- Holds up a bare, live nickel braid that crosses the roof of a furnace lining from one row of heating rods to the other, 450 apart. The string is fed with 380 V.
- Datum: top of the lining's fibre roof, midway between the rows.
- The braid is 20 wide and 1.5 thick and stands on edge, from 62 to 82 above the datum. It runs straight for 129 to either side of the middle. Beyond that it bows sideways, and the bows must stay free to take up movement.
- An earthed steel tray covers the roof. It has an opening of 262 x 32 under the braid.
- The earthed lid closes 94 above the datum.
- The braid weighs 115 g. The rod ends it is wrapped round run at an estimated 270 to 380 °C.
- 60 a year.

What carries this braid must insulate at several hundred degrees but bears hardly more than 1 N. Ceramic fibre board does that, and it can be cemented to the fibre roof. The saddle is a sawn block with one groove.

- **Footprint 260 x 30:** it drops through the tray's opening with 1 a side and stands on fibre, not on earthed steel.
- **Length:** at 260 it supports the whole straight run and ends 1 into each bow, where the groove's play leaves the braid free.
- **Groove floor 62 up:** this is the height at which the braid leaves the rods, so it lies level and well clear of the tray.
- **Height 75:** the groove is 13 deep and holds the braid over more than half its width, so it cannot tip over. The block's top stays 19 below the lid.
- **Groove width 6.35:** the 1.5 braid lies in it loosely and can slide as it warms. Walls of 11.8 remain on either side.

CAD program (OpenSCAD, mm):

```openscad
// Braid saddle.

$fn = 96;

CHAMBER_H = 400;
BOARD = 50;
HEARTH = [400, 465, 12];
ROOM_H = CHAMBER_H + HEARTH[2];
LINING_H = ROOM_H + 4 * BOARD;
ROD_L = 800;
SADDLE = [260, 30, 75];
SADDLE_GROOVE = 6.35;
BRAID_W = 20;
BRAID_TIP = 22;
BRAID_RISE = ROD_L / 2 - BRAID_TIP;
SADDLE_SEAT = BRAID_RISE - (BRAID_W + LINING_H) / 2;
eps = 0.01;

module upward_box(size) {
    translate([-size[0] / 2, -size[1] / 2, 0])
        cube(size);
}

module saddle() {
    difference() {
        upward_box(SADDLE);
        translate([0, 0, SADDLE_SEAT])
            upward_box([SADDLE[0] + 2 * eps, SADDLE_GROOVE, BRAID_W]);
    }
}

saddle();
```
